A robot's cabinet door is held shut by a rising bolt; this piece on the door catches it. Datum: hinge axis, x along the door, y into the cabinet, z from the lock's top; mm.

- Bolt: 8 x 8 at x 333, y 27. Its top stands at z 12 when out and z 2 when drawn. It is bevelled toward the door, so that the door can be pushed shut.
- Lock guard at y 14.5: slot x 324.5 to 343, z 3 to 9. The piece should nearly fill it, against prying.
- Door panel: y 5.5 to 7.5, edge at x 335, notched from x 324.5, z 1 to 13. Screw holes 4.5 at x 285 and 301, z 21.
- Pocket in front of the panel: 5 deep.
- Foam gasket behind the panel: squeezed from 6 to 4 when the door is shut, it presses the door outward.
- Load: 300 N pull on the door.
- The door swings 105 degrees. Wiped with disinfectant.
- 200 a year.

A pull on the door should not hang on two small screws. I put the flange in front of the panel, in the pocket, and pass a tongue back through the notch. Pulling then presses flange against panel, and the M4 screws, tapped into the flange, only keep it from tipping.

It is 4 mm stainless 304, laser cut and bent once; the bolt rubs on it, so plating would wear off. The tongue is 16.5 mm wide and leaves 1 mm round it in the guard's slot. Its window has 0.1 mm behind the bolt, and 2 mm on the other side, so that the door can be pushed in until the bolt springs up. The gasket then presses the window's edge against the bolt, so the door does not rattle.

In the bend, 300 N x 7 mm over 44 mm³ is 48 MPa. The strip that leads sideways to the screws, 14 x 4 mm, is loaded most: it takes the same 2100 N mm as twist, which over 61 mm³ is 34 MPa in shear, or 59 MPa equivalent. 304 yields at about 210 MPa, so both hold.

The tip swings on a larger radius than the root. Left square, its outer corner would reach x 343.6 at the guard and hit the slot's end at 343. A 1.5 mm taper brings it to 342.1.

CAD program (FreeCAD, mm):

```python
"""Keeper. Its tongue fills the slot in the lock's guard, and tapers to follow the door's swing.

Drawn in the robot's axes: the hinge axis is at x -177, y -166.5, and the lock's top at z 786.
"""

import math
import FreeCAD as App
import Part
from FreeCAD import Vector

FRONT = Vector(0, -1, 0)
RIGHT = Vector(1, 0, 0)
PANEL_Y = -161
KEEPER_SCREW_X = (108, 124)
LOCK_X = 156
LOCK_Y = -139.5
KEEPER_Z = 790
KEEPER_T = 4
BOLT = 8
KEEPER_X, KEEPER_TAPER = (148.5, 165), 1.5


def block(x, y, z):
    """A box between pairs of limits."""
    return Part.makeBox(abs(x[1] - x[0]), abs(y[1] - y[0]), abs(z[1] - z[0]), Vector(min(x), min(y), min(z)))


def folded(x, tip, foot, bottom, top, t, r):
    """The section of a sheet bent from a tongue up to a flange, with inside radius r."""
    y, z = foot + t + r, bottom + t + r  # the bend's centre

    def at(py, pz):
        return Vector(x, py, pz)

    def bend(radius):
        d = radius * math.sqrt(0.5)
        return Part.Arc(at(y, z - radius), at(y - d, z - d), at(y - radius, z)).toShape()

    return Part.Face(Part.Wire([
        Part.makeLine(at(tip, bottom), at(y, bottom)),
        bend(r + t),
        Part.makeLine(at(foot, z), at(foot, top)),
        Part.makeLine(at(foot, top), at(foot + t, top)),
        Part.makeLine(at(foot + t, top), at(foot + t, z)),
        bend(r),
        Part.makeLine(at(y, bottom + t), at(tip, bottom + t)),
        Part.makeLine(at(tip, bottom + t), at(tip, bottom)),
    ]))


KEEPER_SCREWS = [(x, KEEPER_Z + 17) for x in KEEPER_SCREW_X]

foot, tip, (inner, outer) = PANEL_Y - KEEPER_T, LOCK_Y + 9, KEEPER_X
keeper = folded(inner, tip, foot, KEEPER_Z, KEEPER_Z + 24, KEEPER_T, KEEPER_T).extrude(RIGHT * (outer - inner))
taper = Part.Face(Part.makePolygon([
    Vector(outer, tip - 20, KEEPER_Z),
    Vector(outer, tip, KEEPER_Z),
    Vector(outer - KEEPER_TAPER, tip, KEEPER_Z),
    Vector(outer, tip - 20, KEEPER_Z),
])).extrude(Vector(0, 0, KEEPER_T))
keeper = keeper.cut(taper)
keeper = keeper.fuse(block((KEEPER_SCREW_X[0] - 8, LOCK_X), (PANEL_Y, PANEL_Y - KEEPER_T), (KEEPER_Z + 10, KEEPER_Z + 24))).removeSplitter()
keeper = keeper.cut(block((LOCK_X - BOLT / 2 - 0.5, LOCK_X + BOLT / 2 + 0.5), (LOCK_Y - BOLT / 2 - 2, LOCK_Y + BOLT / 2 + 0.1), (KEEPER_Z, KEEPER_Z + KEEPER_T)))
for x, z in KEEPER_SCREWS:
    keeper = keeper.cut(Part.makeCylinder(4 / 2, KEEPER_T, Vector(x, PANEL_Y, z), FRONT))

result = keeper.removeSplitter()
Part.show(result)
```
